A user sets the speed of a bench-top laboratory pump by turning a potentiometer on its front panel with two fingers, through 270° and with up to 30 N mm at the end stops, and should see the setting at a glance. Measured from the panel's face along the shaft's axis, the 6 mm shaft ends at 8 mm and has a flat 1.5 mm from its axis, starting at 3.2 mm; the threaded M7 bush stands out to 3 mm, and its nut, 10 mm across flats and 2 mm thick, should be hidden. The part must not rub on the panel or come off in use, but a technician must be able to remove it; it works indoors at 5 to 40 °C, and 2,000 are needed a year.

A finger grip with a hidden nut asks for a hollow cap, which I mould in ABS. It is 15.5 mm across and 9 mm long, so the 30 N mm at the stops takes about 30 / 7.75 = 3.9 N at the rim. It sits 1 mm off the panel.

The nut measures 11.5 mm over its corners, and its upper half enters the 12.2 mm hollow, so the knob hides it from the front. The hub starts 3.5 mm from the panel, half a millimetre clear of the bush.

The hub's bore is D-shaped with 0.1 mm of play, so the shaft's flat carries the torque. An M3 set screw presses on that flat, takes up the play and keeps the knob on, and a technician can undo it. A boss joins hub and rim there and gives the screw about 6 mm of thread, where the rim alone is some 1.6 mm thick. A side pin in the mould forms the hole, which is then tapped.

A 2 mm dot sunk in the face shows the setting. A bare recess in the knob's own dark plastic would be too faint to read at a glance, so I have the dot filled with white paint made for ABS, and the face wiped clean, before the knob is fitted. The recess is 0.4 mm deep, which keeps the paint out of the fingers' way.

The model, in CadQuery:

```python
"""Speed knob. z = 0 is its open rim, 1 mm in front of the panel's face; z runs away from the panel."""

import math

import cadquery as cq

knob_d = 15.5
knob_l = 9
pot_shaft_d = 6
pot_flat = 1.5
knob_screw = (0, -pot_flat, 5.3)  # on the shaft's flat; the screw comes in from -Y
screw_d = 3

knob = (
    cq.Workplane("XZ")
    .polyline([(0, 0), (knob_d / 2, 0), (knob_d / 2 - 0.3, knob_l), (0, knob_l)])
    .close()
    .revolve(360, (0, 0), (0, 1))
    .edges(">Z")
    .fillet(1)
)
cavity = (
    cq.Workplane("XZ")
    .polyline([(0, 0), (6.1, 0), (5.95, knob_l - 2), (0, knob_l - 2)])
    .close()
    .revolve(360, (0, 0), (0, 1))
)
knob = knob.cut(cavity)

# hub for the flatted 6 mm shaft, and a boss for the set screw
hub = cq.Workplane("XY", origin=(0, 0, 2.5)).circle(4.4).extrude(knob_l - 4, taper=-1)
boss = (
    cq.Workplane("XY", origin=(0, 0, 2.5))
    .center(0, -3.25)
    .rect(6, 6.5)
    .extrude(knob_l - 4, taper=-1)
)
knob = knob.union(hub.union(boss))

bore_r = pot_shaft_d / 2 + 0.1
flat_y = -pot_flat - 0.1
flat_x = math.sqrt(bore_r**2 - flat_y**2)
bore = (
    cq.Workplane("XY", origin=(0, 0, 2.5))
    .moveTo(-flat_x, flat_y)
    .threePointArc((0, bore_r), (flat_x, flat_y))
    .close()
    .extrude(knob_l - 4.5)
)
knob = knob.cut(bore)

screw_hole = cq.Workplane("XZ", origin=knob_screw).circle(screw_d / 2).extrude(knob_d)
knob = knob.cut(screw_hole)

# the pointer's dot, a recess to be filled with white paint
dot = cq.Workplane("XY", origin=(0, -5, knob_l)).circle(1).extrude(-0.4)
knob = knob.cut(dot)

result = knob
```
